Carries one vertical arm of a take-out robot along two rails. Datum: x from the arm's rear face, y from the robot's foot, z from the guide blocks' tops.

- Four size 20 blocks, 44 mm wide, M5 on 36 × 32: x −23 and 59, y −215 and 105. Profiles fill the space below the rails.
- Arm passes at x −17.5 (its rail) to 118 (its mast), y −174 (its flag) to −20, and enters from +x. Its stop bar, fixed to the post, hangs through the opening at x −25 to −6, y −44 to −28; the post's lower guide block dips into it to z 9, at x −29 to −5, y −95 to −53. A 60 mm idler turns at x −23, z 3, y −155 to −129; the motor plate that holds it hangs beside it to y −174.
- On top, at z 15: arm post, M10 at x −44 and −78, y −74; motor plate, four M6 on 20 × 22 about x −75.5, y −144; both dowelled. Chain post, M5 on 18 × 36 about x 84, y 82.
- Size 60 reducer: axis x −27, y 35, face z −24; idler seats below at x −78 and 24, y 42.
- Belt holder below: M6 at x −80 and −42, y −109.5, z −34. It stands up into the opening to z −6, at x −23 to −5, y −124 to −95.
- Two switches, M3: on top at x 33.5, y −188 and −198; in the edge x −94 at y −186, z 2.5 and 12.5.
- In the edges at z 7.5: drive hood, M4 at x −94, y −164, −20 and 55; buffer, M6 at x −94, y 0; switch hood, M4 at y −237, x 10.5 and 33.5; gap flag, M4 at x 101, y −4 and 8. The second arm's buffer meets the edge x 101 at y −215.
- Arm moment 110 N m along x. 300 a year.

An arm that enters from the side forces a C shape, and a C is weak just where the arm is bolted on. Depth makes up for it. Over the blocks the plate is 15 mm thick, but between the rails a keel goes 34 mm further down. The arm's moment twists this spine. Where it is 63 mm wide, the keel raises its torsion constant from 60 000 to 1.3 million mm⁴, so it is 22 times as stiff as the plate alone; beside the idler, where 37 mm are left, 14 times.

The blocks see little: 110 N m over 82 mm and two rails is 670 N each. The keel's rear edge lies against the rear blocks and squares the carriage to its rail.

The throat starts at x −31, and a notch to −57 leaves the idler 4 mm. The reducer sinks into a 62 mm bore down to a 10 mm wall, with both idler seats on its far side. Screws for post and motor plate come from below, their heads sunk until 18 mm of metal is left.

It is milled from 6061-T6 plate on a vacuum table; the edge threads are made in a jig.

CAD program (CadQuery, mm):

```python
"""Product carriage."""

import math
import cadquery as cq

PITCH = {3: 0.5, 4: 0.7, 5: 0.8, 6: 1, 8: 1.25, 10: 1.5}
CLEAR = {3: 3.4, 4: 4.5, 5: 5.5, 6: 6.6, 8: 9, 10: 11, 16: 17.5}
HEAD_ROOM = {3: 6.5, 4: 8, 5: 9.5, 6: 11, 8: 15, 10: 18}
LEAD_IN = 0.5
PIN_PRESS = 0.02
DOWEL_D = 5
DOWEL_SUNK = 8
SWITCH_HOLES = (12, 22)  # from its sensing face

# the block of a size 20 profile rail
GUIDE_TOP, GUIDE_BLOCK_W = 30, 44
GUIDE_HOLE_X, GUIDE_HOLE_Y = 36, 32


def grid(dx, dy, x=0, y=0):
    """The four corners of a hole pattern."""
    return [(x + i * dx / 2, y + j * dy / 2) for i in (-1, 1) for j in (-1, 1)]


REDUCER_D = 60
REDUCER_SPIGOT = 40
REDUCER_CIRCLE = 52
MOUNT_T = 10
TOOTH = 5
BELT_BACK = 1.15
IDLER_D = 60
PILOT_DEEP = 2  # an idler's sleeve stands in a bored seat of its wall
BELT_SET = 0.15  # how far the taut belt beds onto an idler
IDLER_R = IDLER_D / 2 + BELT_BACK - BELT_SET
IDLER_SCREW, IDLER_FOOT_D = 8, 28
LOOP_SHOULDER, LOOP_BEARING_W = 11.5, 6
LOOP_TOP = LOOP_SHOULDER + 2 * LOOP_BEARING_W

# the crosswise drive, whose pulley climbs along an open belt
DRIVE_TEETH = 24
DRIVE_OFFSET = 38  # from the pulley's axis to the belt's straight run
DRIVE_WRAP = math.radians(85)  # round each idler
DRIVE_RADIUS = DRIVE_TEETH * TOOTH / math.tau
# the belt between the pulley and an idler
DRIVE_STRAIGHT = (DRIVE_OFFSET - IDLER_R + (DRIVE_RADIUS + IDLER_R) * math.cos(DRIVE_WRAP)) / math.sin(DRIVE_WRAP)
IDLER_REACH = (DRIVE_RADIUS + IDLER_R) * math.sin(DRIVE_WRAP) + DRIVE_STRAIGHT * math.cos(DRIVE_WRAP)

FRAME_Y, FRAME_W, FRAME_Z = -55, 360, 482
PROFILE_W = 40
PROFILE_H = 80
FRAME_TOP = FRAME_Z + PROFILE_H
FRONT, BACK = FRAME_Y - FRAME_W / 2, FRAME_Y + FRAME_W / 2
PROFILE_Y = (FRONT + PROFILE_W / 2, BACK - PROFILE_W / 2)
X_MOTOR_U, X_MOTOR_Y, X_REDUCER_Z = -27, 35, 568
X_SWITCH_Y, X_SWITCH_Z = -186, 582.5

PLATE_END = 101
BLOCKS = (-23, 59)
CHAIN_U, CHAIN_RADIUS = 84, 90
PLATE_Z, PLATE_T, PLATE_U = FRAME_TOP + GUIDE_TOP, 15, -94
DECK = PLATE_Z + PLATE_T
THROAT_U, THROAT_Y, IDLER_NOTCH = -31, (-176, -14), (-57, -125)  # the carriage's opening for the arm
KEEL = PLATE_Z - X_REDUCER_Z + MOUNT_T  # between the rails the carriage is so much deeper
KEEL_Y = (PROFILE_Y[0] + GUIDE_BLOCK_W / 2 + 2, PROFILE_Y[1] - GUIDE_BLOCK_W / 2)  # the rear blocks bear on it
EDGE_BUFFER_Y = 0
GAP_FLAG_SCREWS = (-4, 8)
Y_MOTOR_U = -58
Y_REDUCER_Y = -169
MOTOR_PLATE_SCREWS, MOTOR_PLATE_DOWELS = grid(20, 22, -17.5, 25), [(-27.5, 25), (-7.5, 25)]  # x from the axis and y from the face of the reducer on the motor plate
STAGE_Y = (-92, -22)
STAGE_RAIL_Y = -74
UPRIGHT_SCREWS, UPRIGHT_DOWELS = [(-14, 0), (-48, 0)], [(-31, -24), (-31, 24)]
KEEL_GRIP = 18  # the metal over the heads of the screws that come up through the carriage
TOOL_Y = -42
TUBE_D = 44
TUBE_FRONT = TOOL_Y - TUBE_D / 2
LOOP_Y = STAGE_Y[0] - (LOOP_SHOULDER + LOOP_TOP) / 2
HOLDER_SCREWS = (-80, -42)
Y_SWITCH_U = 33.5
POST_FEET = grid(18, 36, 0, -34)
HOOD_SCREWS = (-164, -20, 55)
BOX_U = (-14, 58)
BOX_SCREWS = (-11.5, 11.5)


def level(z):
    """A horizontal workplane at a height."""
    return cq.Workplane("XY", origin=(0, 0, z))


def round_corners(body, corners, radius):
    """Fillets the upright edges that stand on the given points."""
    def chosen(edge):
        c = edge.Center()
        return any(math.hypot(c.x - x, c.y - y) < 0.01 for x, y in corners)

    return body.edges("|Z").filter(chosen).fillet(radius)


def drill(body, on, points, d, depth):
    """Round holes from a workplane; a negative depth runs against its normal."""
    return body.cut(on.pushPoints(points).circle(d / 2).extrude(depth))


def tap(body, on, points, m, depth):
    """A blind thread, with its core hole three pitches deeper."""
    body = drill(body, on, points, m, depth)
    return drill(body, on, points, round(m - PITCH[m], 1), depth + math.copysign(3 * PITCH[m], depth))


def ream(body, on, points, d, depth):
    """A blind dowel hole, drilled 2 deeper than it is reamed."""
    body = drill(body, on, points, d, depth)
    return drill(body, on, points, round(d - 0.2, 1), depth + math.copysign(2, depth))


def counterbore(body, on, points, m, depth, sink):
    body = drill(body, on, points, CLEAR[m], depth)
    return drill(body, on, points, HEAD_ROOM[m], sink)


def seat(body, on, points, d, depth):
    """An H7 bore with a lead-in."""
    body = drill(body, on, points, d, depth)
    way = on.plane.zDir * math.copysign(1, depth)
    for x, y in points:
        cone = cq.Solid.makeCone(d / 2 + LEAD_IN, d / 2, LEAD_IN, on.plane.toWorldCoords((x, y, 0)), way)
        body = body.cut(cq.Workplane(obj=cone))
    return body


def under_motor_plate(points):
    return [(Y_MOTOR_U + u, Y_REDUCER_Y + y) for u, y in points]


def under_upright(points):
    return [(u - GUIDE_TOP, STAGE_RAIL_Y + y) for u, y in points]


y0, y1, end, (notch_u, notch_y) = FRONT - 2, BACK + 2, PLATE_END, IDLER_NOTCH
deep = KEEL + PLATE_T
post_y = TUBE_FRONT + 2 * CHAIN_RADIUS  # the face that carries the fixed end of an arm's chain

outer = [(PLATE_U, y0), (end, y0), (end, THROAT_Y[0]), (THROAT_U, notch_y), (end, THROAT_Y[1]), (end, y1), (PLATE_U, y1)]
inner = [(notch_u, THROAT_Y[0]), (notch_u, notch_y), (THROAT_U, THROAT_Y[1])]
plate = (
    level(-KEEL)
    .polyline([(PLATE_U, y0), (end, y0), (end, THROAT_Y[0]), (notch_u, THROAT_Y[0]), (notch_u, notch_y), (THROAT_U, notch_y),
               (THROAT_U, THROAT_Y[1]), (end, THROAT_Y[1]), (end, y1), (PLATE_U, y1)])
    .close()
    .extrude(deep)
)
plate = round_corners(plate, outer, 3)
plate = round_corners(plate, inner, 8.5)

# the keel stands only between the rails
front_relief = (
    level(-KEEL)
    .polyline([(PLATE_U, y0), (end, y0), (end, KEEL_Y[0]), (PLATE_U + 24, KEEL_Y[0]), (PLATE_U, KEEL_Y[0] + 20)])
    .close()
    .extrude(KEEL)
)
side_relief = (
    level(-KEEL)
    .polyline([(36, THROAT_Y[1]), (end, THROAT_Y[1]), (end, 50), (60, 50), (36, 10)])
    .close()
    .extrude(KEEL)
)
side_relief = round_corners(side_relief, [(60, 50), (36, 10)], 20)
rear_relief = (
    cq.Workplane("XY")
    .box(end - PLATE_U, y1 - KEEL_Y[1], KEEL, centered=False)
    .translate((PLATE_U, KEEL_Y[1], -KEEL))
)
plate = plate.cut(front_relief).cut(side_relief).cut(rear_relief)

top, bottom = level(PLATE_T), level(-KEEL)
left = cq.Workplane("YZ", origin=(PLATE_U, 0, 0))
right = cq.Workplane("YZ", origin=(end, 0, 0))
front = cq.Workplane("XZ", origin=(0, y0, 0))

# recess, spigot bore and screw holes for the reducer, and the seats of its idlers on the far side
rim = DECK - X_REDUCER_Z
reducer_face = level(X_REDUCER_Z - PLATE_Z)
reducer_holes = grid(REDUCER_CIRCLE / math.sqrt(2), REDUCER_CIRCLE / math.sqrt(2), X_MOTOR_U, X_MOTOR_Y)
idlers = [(X_MOTOR_U + side * IDLER_REACH, X_MOTOR_Y + DRIVE_OFFSET - IDLER_R) for side in (-1, 1)]
plate = drill(plate, reducer_face, [(X_MOTOR_U, X_MOTOR_Y)], REDUCER_D + 2, rim)
plate = seat(plate, reducer_face, [(X_MOTOR_U, X_MOTOR_Y)], REDUCER_SPIGOT, -MOUNT_T)
plate = counterbore(plate, bottom, reducer_holes, 5, MOUNT_T, 5)
plate = seat(plate, bottom, idlers, IDLER_FOOT_D, PILOT_DEEP)
plate = tap(plate, level(PILOT_DEEP - KEEL), idlers, IDLER_SCREW, 2 * IDLER_SCREW)

carriage_block_screws = [p for u in BLOCKS for y in PROFILE_Y for p in grid(GUIDE_HOLE_X, GUIDE_HOLE_Y, u, y)]
carriage_dowels = under_motor_plate(MOTOR_PLATE_DOWELS) + under_upright(UPRIGHT_DOWELS)
box_screws = [sum(BOX_U) / 2 + u for u in BOX_SCREWS]
plate = counterbore(plate, top, carriage_block_screws, 5, -PLATE_T, -8)
plate = counterbore(plate, bottom, under_motor_plate(MOTOR_PLATE_SCREWS), 6, deep, deep - KEEL_GRIP)
plate = counterbore(plate, bottom, under_upright(UPRIGHT_SCREWS), 10, deep, deep - KEEL_GRIP)
plate = ream(plate, top, carriage_dowels, DOWEL_D - PIN_PRESS, -DOWEL_SUNK)
plate = tap(plate, bottom, [(u, LOOP_Y) for u in HOLDER_SCREWS], 6, 15)
plate = tap(plate, top, [(CHAIN_U + u, post_y + y) for u, y in POST_FEET], 5, -PLATE_T)
plate = tap(plate, top, [(Y_SWITCH_U, THROAT_Y[0] - y) for y in SWITCH_HOLES], 3, -9)
plate = tap(plate, left, [(X_SWITCH_Y, X_SWITCH_Z + z - PLATE_Z) for z in SWITCH_HOLES], 3, 9)
plate = tap(plate, left, [(y, PLATE_T / 2) for y in HOOD_SCREWS], 4, 8)
plate = tap(plate, front, [(u, PLATE_T / 2) for u in box_screws], 4, -8)
plate = tap(plate, right, [(y, PLATE_T / 2) for y in GAP_FLAG_SCREWS], 4, -8)
plate = tap(plate, left, [(EDGE_BUFFER_Y, PLATE_T / 2)], 6, 12)

result = plate
```
